The ball caster of a small robot car sits in a cage of two crossed upright sheets, each 3 mm thick. This part keeps the two square to each other just under the beam that carries them. Sizes are from the crossing point.

- Sheet one lies along x. Two split pegs rise from it at x = ±9, each 6.6 mm wide and 7.8 mm over its barbs. They pass through this part and then the beam.
- Sheet two lies along y, with a central tongue 10 mm wide and 3 mm high.
- The space between the cage's shoulders and the beam is 3 mm high.
- The beam above is 72 mm along x and 18 mm along y; stay within it.
- The ball can push sideways with about 1 N, 23 mm below.
- 1,000 a year, fitted by hand.

Three slots in one flat plate do this job. The 3 mm space fixes the thickness, and I laser cut it from the 3 mm acetal sheet that suits small snap-together pieces.

The two peg slots are 8.05 x 3.25 mm, so the barbs pass through freely and catch in the beam above. The middle slot, 3.25 x 10.25 mm, takes the tongue at right angles. Each sheet has 0.25 mm of play, which limits how far the cage can twist.

The outline follows the slots at an even distance. A round-ended strip 32 x 9.2 mm leaves about 3 mm beside the peg slots, and a 16 mm disc in the middle leaves 2.9 mm beyond the ends of the tongue's slot. All of it stays under the beam. The plate needs no fastening, since the pegs trap it.

The model, in build123d:

```python
"""Caster holder."""

from build123d import *

SHEET = 3  # white acetal, set to each batch as measured; the slots follow it
PLAY = 0.25  # of a sheet in a slot
GRID = 18  # from peg to peg
STAR_W = SHEET + PLAY
STAR_TIP_R = 0.3
PEG_W = 6.6
BARB = 0.6
TONGUE_W = 10
HOLDER_L, HOLDER_W, HOLDER_D = 32, 9.2, 16

with BuildPart() as holder:  # keeps the two crossed sheets square
    with BuildSketch():
        SlotOverall(HOLDER_L, HOLDER_W)
        Circle(HOLDER_D / 2)
        with GridLocations(GRID, 0, 2, 1):
            RectangleRounded(PEG_W + 2 * BARB + PLAY, STAR_W, STAR_TIP_R, mode=Mode.SUBTRACT)
        RectangleRounded(STAR_W, TONGUE_W + PLAY, STAR_TIP_R, mode=Mode.SUBTRACT)
    extrude(amount=SHEET)

result = holder.part
```
